Frame of a micro servo; it carries motor, sensor and gear train between two covers. Datum: middle of its lower edge, z up, millimetres.

- Covers meet it at z = 0 and z = 7.1. It drops through a 16.6 x 8.6 cut-out.
- Motor: 4 dia x 8, at x = 3.95, front face at z = 6.8, fitted from below with its 1.92 pinion on.
- Potentiometer: 6 wide, 2 high, at x = -4.05, top face at z = 6.2, with a 2.2 bush above.
- Gear pin: 0.7 dia, at x = -0.05, foot at z = 4.8.
- Wheels of 3.34 radius: on the pin from z = 6.95, on the sensor's axis from z = 7.75. The second passes down a 10 N push, which the sensor mustn't take.
- Top cover: 0.6 walls. Its corner bosses end at z = 7.1: 1.7 wide with 1.0 sockets at (-7.15, ±3.1), 2.1 wide with pilots at (6.45, ±2.4) for 1 x 8 screws from below, which enter by 2.3.
- Bottom cover: barbs 0.6 wide at x = -4.3, -0.2 and 2.4, reaching y = ±3.69 at z = 1.2 to 2; a lip 0.5 high, 0.37 in from the outside.
- Lead: three 0.95 wires side by side, out through the bottom cover's end wall at x = -8.15, y = 0. The frame's lower edge closes that notch and pinches them by 0.2.
- 200,000 a year; must reopen for repair.

Three bought parts and two wheels set almost every height, so I build the frame round a 0.6 mm deck at z = 6.2 to 6.8. It is moulded in PA6, with side walls of 0.65 mm.

The motor presses into a sleeve 2.7 mm long with six crush ribs, up to a shoulder whose 2.3 mm hole passes the pinion. Three ribs hold the sensor's bush and four more grip its flanks. The pin's seat is 2.15 mm deep.

The 10 N push lands on a ring of 0.7 to 1.7 mm radius on the deck. It is open over 130° toward the first wheel, which sweeps there, and still has 4.8 mm², so it bears 2 MPa.

Two 1 mm pegs, 2.2 mm high, fit the cover's sockets. Columns at the motor end take the screws, and are cored from above to keep the wall even. The barbs' pockets are only 0.25 mm deep: they leave 0.4 mm of wall and strip off the core without slides.

CAD program (FreeCAD, mm):

```python
"""Middle case. The frame, which carries motor, potentiometer and gear pin. Its origin is the middle of the lower seam.
The seams, TOWER_TOP and the levels named _Z count from the servo's base, 3.3 below that origin."""

import FreeCAD as App
import Part
from FreeCAD import Vector
from math import copysign, radians, tan

LENGTH = 16.3
WIDTH = 8.2
LOWER_SEAM = 3.3
UPPER_SEAM = 10.4
TOWER_TOP = 17.4
CORNER = 0.35
SEAM_BREAK = 0.08
WALL, FRAME_WALL, RIB, DRAFT = 0.6, 0.65, 0.6, 0.5  # covers and middle case
LIP_H, UPPER_LIP, LIP_PLAY = 1.1, 0.65, 0.03  # under the top cover
REBATE = 0.32
REBATE_H = 0.5
LEAD_IN, FINE_LEAD_IN, LEAD_ANGLE, ROOT_R = 0.3, 0.15, 30, 0.15
BOSS_H = 0.4
SCREW_INSET = 1.7
SCREW_SEAT_Z = 4.7
SCREW_SEAT_T = 0.9
SCREW_HOLE = 1.2
SCREW_BOSS_D = 2.1
PEG_D = 1
PEG_H = 2.2
PEG_INSET = 1
PEG_BOSS_D = 1.7
SCREW_PLACES = [(LENGTH / 2 - SCREW_INSET, k * (WIDTH / 2 - SCREW_INSET)) for k in (1, -1)]
PEG_PLACES = [(PEG_INSET - LENGTH / 2, k * (WIDTH / 2 - PEG_INSET)) for k in (1, -1)]
CATCHES_X = (-4.3, -0.2, 2.4)
CATCH_Z, CATCH_BITE, CATCH_LAND, CATCH_BACK_ANGLE = 4.45, 0.24, 0.1, 65
CENTRES, OUTPUT_X = 4, -4.05
PIN_X, MOTOR_X = OUTPUT_X + CENTRES, OUTPUT_X + 2 * CENTRES
PIN_D = 0.7
PIN_L = 9
SLIP = 0.03
RELIEF = 0.05
END_PLAY = 0.1
CLEAR = 0.2
PRESS = 0.02
MOTOR_PRESS = 0.04
CRUSH, CRUSH_R, MOTOR_RIBS = 0.045, 0.12, 6  # crush ribs, which still grip when a hole comes out large
FINE_WHEEL_TIP = 3.34
FINE_FACE = 0.6
FLOOR_Z = 10.1
FIRST_Z = 10.25
SECOND_Z = FIRST_Z + FINE_FACE + CLEAR
GEAR_DECK_Z = FLOOR_Z - WALL
PIN_Z = TOWER_TOP + BOSS_H - WALL - END_PLAY - PIN_L
SEAT_R, SEAT_GAP = (0.7, 1.7), 130  # the output stack's thrust seat, open toward the first wheel
MOTOR_D = 4
MOTOR_Z, SLEEVE_Z, PINION_HOLE = FLOOR_Z, 7.4, 2.3
GATE_X, PIP_D = MOTOR_X + MOTOR_D / 2, 1.1
POT_W = 6
POT_BUSH = 2.2
POT_RIBS_X, POT_RIB_R, CROSS_WALL_Z = (-3.7, -1.6), 0.45, 7.6
WIRE_D = 0.95
UP = Vector(0, 0, 1)


def sector(inner, outer, start, angle, height):
    ring = Part.makeCylinder(outer, height, Vector(), UP, angle).cut(Part.makeCylinder(inner, height))
    return ring.rotated(Vector(), UP, start)


def tight_hole(d, depth, press=PRESS, ribs=3):
    """A hole with crush ribs for a shaft of d."""
    rib = Part.makeCylinder(CRUSH_R, depth, Vector(d / 2 - CRUSH + CRUSH_R, 0, 0))
    return Part.makeCylinder((d - press) / 2, depth).cut([rib.rotated(Vector(), UP, i * 360 / ribs) for i in range(ribs)])


def lead_in(d, depth=LEAD_IN):
    """Chamfers the mouth of a hole of d that runs along +z from the origin, and the ends of its crush ribs."""
    slope = tan(radians(LEAD_ANGLE))
    return Part.makeCone(d / 2 + depth * slope, d / 2 - 2 * CRUSH, depth + 2 * CRUSH / slope)


def catch(width, land):
    """A barb on the +y side, or the pocket that it springs into: a lead-in above, a steep back below. Its heights count from the base."""
    crest, reach = WIDTH / 2 - FRAME_WALL + CATCH_BITE, CATCH_BITE + 2 * SLIP
    heel = CATCH_Z
    back = heel + reach / tan(radians(CATCH_BACK_ANGLE))
    profile = [(crest - reach, heel), (crest, back), (crest, back + land), (crest - reach, back + land + reach / tan(radians(LEAD_ANGLE)))]
    points = [Vector(-width / 2, y, z) for y, z in profile]
    return Part.Face(Part.makePolygon(points + points[:1])).extrude(Vector(width, 0, 0))


def case_outline(inset=0.0):
    """The sides (x0, y0, x1, y1) and the four corner radii."""
    x, y = LENGTH / 2 - inset, WIDTH / 2 - inset
    return (-x, -y, x, y), [CORNER - inset / 6] * 4


def corner_bosses(places, d, inset):
    """Bosses of d, each joined fully to both walls of its corner, up to inset from the outside."""
    bosses = []
    for x, y in places:
        inner = (x - copysign(d / 2, x), y - copysign(d / 2, y))
        outer = (copysign(LENGTH / 2 - inset, x), copysign(WIDTH / 2 - inset, y))
        x0, x1 = sorted((inner[0], outer[0]))
        y0, y1 = sorted((inner[1], outer[1]))
        rounded = {inner: d / 2, outer: CORNER - inset / 6}
        radii = [rounded.get(corner, 0) for corner in ((x0, y0), (x1, y0), (x1, y1), (x0, y1))]
        bosses.append(((x0, y0, x1, y1), radii))
    return bosses


def outline_wire(outline, inset, z):
    """The outline at height z, with its sides and round corners moved in by inset."""
    (x0, y0, x1, y1), radii = outline
    x0, y0, x1, y1 = x0 + inset, y0 + inset, x1 - inset, y1 - inset
    corners = [Vector(x0, y0, z), Vector(x1, y0, z), Vector(x1, y1, z), Vector(x0, y1, z)]
    arcs = []
    for i, corner in enumerate(corners):
        r = radii[i] - inset if radii[i] else 0
        back = (corners[i - 1] - corner).normalize()
        ahead = (corners[(i + 1) % 4] - corner).normalize()
        arcs.append((corner + back * r, corner + (back + ahead) * (r * (1 - 0.5**0.5)), corner + ahead * r))
    edges = []
    for i, (start, middle, end) in enumerate(arcs):
        if radii[i]:
            edges.append(Part.Arc(start, middle, end).toShape())
        edges.append(Part.LineSegment(end, arcs[(i + 1) % 4][0]).toShape())
    return Part.Wire(edges)


def tapered(outline, z, *steps):
    """A solid on the outline at z, in steps of (height, taper)."""
    inset = 0.0
    wires = [outline_wire(outline, inset, z)]
    for height, taper in steps:
        z += height
        inset += abs(height) * tan(radians(taper))
        wires.append(outline_wire(outline, inset, z))
    return Part.makeLoft(wires, True, True)


def block(length, width, height, x, y, z):
    """A box that stands on the middle of its base."""
    return Part.makeBox(length, width, height, Vector(x - length / 2, y - width / 2, z))


def edges_at(shape, z):
    return [e for e in shape.Edges if abs(e.CenterOfMass.z - z) < 0.001]


def level(z):
    return z - LOWER_SEAM


sleeve_r, wheel_r, rim = MOTOR_D / 2 + WALL, FINE_WHEEL_TIP + CLEAR, WALL + UPPER_LIP
lip_gap = 2 * ((wheel_r**2 - (WIDTH / 2 - rim) ** 2) ** 0.5 + END_PLAY)  # over which a wheel crosses the lip
lip_top, lip_inset = UPPER_SEAM + LIP_H, WALL + LIP_PLAY
cross_wall_x = OUTPUT_X + POT_W / 2 + END_PLAY + RIB / 2

room = tapered(case_outline(FRAME_WALL), 0, (GEAR_DECK_Z - LOWER_SEAM, DRAFT))
room = room.makeFillet(ROOT_R, edges_at(room, level(GEAR_DECK_Z)))

# the floor of the gear room
well_outline = (rim - LENGTH / 2, rim - WIDTH / 2, LENGTH / 2 - rim, WIDTH / 2 - rim), [WALL] * 4
well = tapered(well_outline, level(lip_top), (FLOOR_Z - lip_top, DRAFT))
well = well.makeFillet(ROOT_R, edges_at(well, level(FLOOR_Z)))

case = tapered(case_outline(), 0, (UPPER_SEAM - LOWER_SEAM, DRAFT))
case = case.makeChamfer(SEAM_BREAK, edges_at(case, level(UPPER_SEAM)))

# Lip for the top cover, open beside the first wheel and low under the second
lip = tapered(case_outline(lip_inset), level(UPPER_SEAM), (LIP_H - LEAD_IN, DRAFT), (LEAD_IN, LEAD_ANGLE))
case = case.fuse(lip).removeSplitter()
case = case.cut(well)
case = case.cut(block(lip_gap, WIDTH, LIP_H, PIN_X, 0, level(UPPER_SEAM)))
for length, width in ((lip_gap, WIDTH), (WIDTH, lip_gap)):
    case = case.cut(block(length, width, LIP_H, OUTPUT_X, 0, level(SECOND_Z - CLEAR)))

# Cap over the motor with the gate's pip, cut back for the first wheel; boss under that wheel
cap = Part.makeCylinder(sleeve_r, WALL, Vector(MOTOR_X, 0, level(FLOOR_Z)))
pip = Part.makeCylinder(PIP_D / 2, UPPER_SEAM + PEG_H - FLOOR_Z, Vector(GATE_X, 0, level(FLOOR_Z)))
case = case.fuse([cap, pip]).removeSplitter()
case = case.cut(Part.makeCylinder(wheel_r, WALL, Vector(PIN_X, 0, level(FLOOR_Z))))
case = case.fuse(Part.makeCylinder(PIN_D / 2 + WALL, FIRST_Z - FLOOR_Z, Vector(PIN_X, 0, level(FLOOR_Z)))).removeSplitter()

# The corners are level with the seam, for the top cover's bosses; two of them carry the pegs
for places, d in ((SCREW_PLACES, SCREW_BOSS_D), (PEG_PLACES, PEG_BOSS_D)):
    for boss in corner_bosses(places, d + CLEAR, WALL / 2):
        case = case.cut(tapered(boss, level(UPPER_SEAM), (LIP_H, 0)))
peg = Part.makeCylinder(PEG_D / 2, PEG_H)
peg = peg.makeChamfer(FINE_LEAD_IN, edges_at(peg, PEG_H))
case = case.fuse([peg.translated(Vector(x, y, level(UPPER_SEAM))) for x, y in PEG_PLACES]).removeSplitter()

# A push on the output passes through the second gear into this seat, and not into the potentiometer
thrust_seat = sector(*SEAT_R, SEAT_GAP / 2, 360 - SEAT_GAP, SECOND_Z - FLOOR_Z)
case = case.fuse(thrust_seat.translated(Vector(OUTPUT_X, 0, level(FLOOR_Z)))).removeSplitter()

# Room, and the rebate for the bottom cover, which is left full over the lead
case = case.cut(room)
case = case.cut(tapered(case_outline(REBATE), 0, (REBATE_H + RELIEF, DRAFT)))
lead_wall = block(WALL - REBATE / 2, 3 * WIRE_D, REBATE_H + RELIEF, -LENGTH / 2 + (REBATE / 2 + WALL) / 2, 0, 0)
case = case.fuse(lead_wall).removeSplitter()

# Pockets for the bottom cover's barbs, shallow enough to strip off the core
pocket = catch(RIB + 2 * END_PLAY, CATCH_LAND + CLEAR)
for x in CATCHES_X:
    for angle in (0, 180):
        case = case.cut(pocket.rotated(Vector(), UP, angle).translated(Vector(x, 0, level(0))))

# Columns for the case screws, cored from above for an even wall; the heads lie just inside the lower seam
columns = [
    tapered(boss, level(SCREW_SEAT_Z), (UPPER_SEAM - SCREW_SEAT_Z, -DRAFT))
    for boss in corner_bosses(SCREW_PLACES, SCREW_BOSS_D, WALL / 2)
]
case = case.fuse(columns).removeSplitter()
case = case.cut([Part.makeCylinder(SCREW_HOLE / 2, SCREW_SEAT_T, Vector(x, y, level(SCREW_SEAT_Z))) for x, y in SCREW_PLACES])
for hollow in corner_bosses(SCREW_PLACES, SCREW_HOLE + END_PLAY, FRAME_WALL):
    case = case.cut(tapered(hollow, level(UPPER_SEAM), (SCREW_SEAT_Z + SCREW_SEAT_T - UPPER_SEAM, DRAFT)))

# Motor sleeve, tied to three walls
sleeve_h = GEAR_DECK_Z - SLEEVE_Z
sleeve = Part.makeCone(sleeve_r, sleeve_r + sleeve_h * tan(radians(DRAFT)), sleeve_h, Vector(MOTOR_X, 0, level(SLEEVE_Z)))
cross_tie = block(RIB, WIDTH - WALL, sleeve_h, MOTOR_X, 0, level(SLEEVE_Z))
end_tie = Part.makeBox(LENGTH / 2 - WALL / 2 - MOTOR_X, RIB, sleeve_h, Vector(MOTOR_X, -RIB / 2, level(SLEEVE_Z)))
case = case.fuse([sleeve, cross_tie, end_tie]).removeSplitter()

# Cross wall with the boss of the gear pin
cross_wall_h = GEAR_DECK_Z - CROSS_WALL_Z
cross_wall = block(RIB, WIDTH - WALL, cross_wall_h, cross_wall_x, 0, level(CROSS_WALL_Z))
pin_boss = Part.makeCylinder(PIN_X - cross_wall_x + RIB / 2 - RELIEF, cross_wall_h, Vector(PIN_X, 0, level(CROSS_WALL_Z)))
case = case.fuse([cross_wall, pin_boss]).removeSplitter()

# Four ribs grip the potentiometer's flanks, so that it can neither turn nor drop
pot_ribs = []
for x in POT_RIBS_X:
    for k in (1, -1):
        y = k * (POT_W / 2 + POT_RIB_R - CRUSH)
        pot_ribs.append(Part.makeCone(POT_RIB_R - FINE_LEAD_IN, POT_RIB_R, LEAD_IN, Vector(x, y, level(CROSS_WALL_Z))))
        pot_ribs.append(Part.makeCylinder(POT_RIB_R, cross_wall_h - LEAD_IN, Vector(x, y, level(CROSS_WALL_Z) + LEAD_IN)))
case = case.fuse(pot_ribs).removeSplitter()

# Seats, each with a lead-in
motor_seat = App.Placement(Vector(MOTOR_X, 0, level(SLEEVE_Z)), App.Rotation())
bush_seat = App.Placement(Vector(OUTPUT_X, 0, level(GEAR_DECK_Z)), App.Rotation())
pin_seat = App.Placement(Vector(PIN_X, 0, level(FIRST_Z)), App.Rotation(Vector(1, 0, 0), 180))
for seat, d, press, ribs, depth, chamfered in (
    (motor_seat, MOTOR_D, MOTOR_PRESS, MOTOR_RIBS, MOTOR_Z - SLEEVE_Z, LEAD_IN),
    (bush_seat, POT_BUSH, PRESS, 3, WALL, FINE_LEAD_IN),
    (pin_seat, PIN_D, PRESS, 3, FIRST_Z - PIN_Z, LEAD_IN),
):
    case = case.cut(tight_hole(d, depth, press, ribs).transformed(seat.toMatrix()))
    case = case.cut(lead_in(d, chamfered).transformed(seat.toMatrix()))
case = case.cut(Part.makeCylinder(PINION_HOLE / 2, WALL, Vector(MOTOR_X, 0, level(MOTOR_Z))))

result = case.removeSplitter()
Part.show(result)
```
